- 400 a year, for the torso of a round indoor robot.
- It stands behind the upright seam between two 3 mm plastic shells and stops their edges being pushed in. It also backs a 33 mm strip of shell between the seam and a lamp opening.
- Datum: the torso's axis, with angles from the front. The seam is at 90 degrees, the lamp opening's edge at 81.
- The shells' inner face has a radius of 197 mm.
- Above and below are 6 mm frame plates, 604 mm apart, each with a clearance hole for an M4 screw at 89 degrees, radius 190.7 mm.
- A lamp cassette swings with a radius of 72 mm about an axis at 60 degrees, radius 165 mm.
- Load: 100 N inward at mid height.

This is a beam between two plates, so flat bar sawn to 604 mm and tapped at both ends is all it needs. Each end has an M4 thread 14 mm deep, on the bar's axis.

The section is 15 x 12 mm, with the 15 mm face toward the shells. That face spans the seam: about 4 mm lie behind one shell's edge and 11 mm behind the other, on the side of the weak strip. Its corners come within 0.2 mm of the shells, so they are backed almost at once but not forced outward. That holds only if the bar is set true, for one screw at each end lets it turn, and the clearance holes let it shift by 0.25 mm. While the screws are tightened, hold its outer corners just inside the rims of the frame plates, which lie 0.1 mm inside the shells. The inner corner still clears the swinging cassette by 11 mm.

With 100 N in the middle and the ends taken as free to tilt, the moment is 15 N m. The section modulus of 360 mm³ gives 42 MPa, and the bar bends about 3 mm, then springs back. Aluminium 6061-T6 takes that easily, and anodising keeps disinfectant from staining it.

The part in CadQuery (millimetres):

```python
"""Seam post. x and y are counted from the bar's own axis, not the torso's, with the shells toward -y; z is the height above the ground."""

import cadquery as cq

FLOOR_Z = 353
ROOF_Z = 957
SEAM_POST = (15, 12)

post = (
    cq.Workplane("XY", origin=(0, 0, FLOOR_Z))
    .box(*SEAM_POST, ROOF_Z - FLOOR_Z, centered=(True, True, False))
    .faces(">Z")
    .workplane()
    .hole(4, 14)
    .faces("<Z")
    .workplane()
    .hole(4, 14)
)

result = post
```
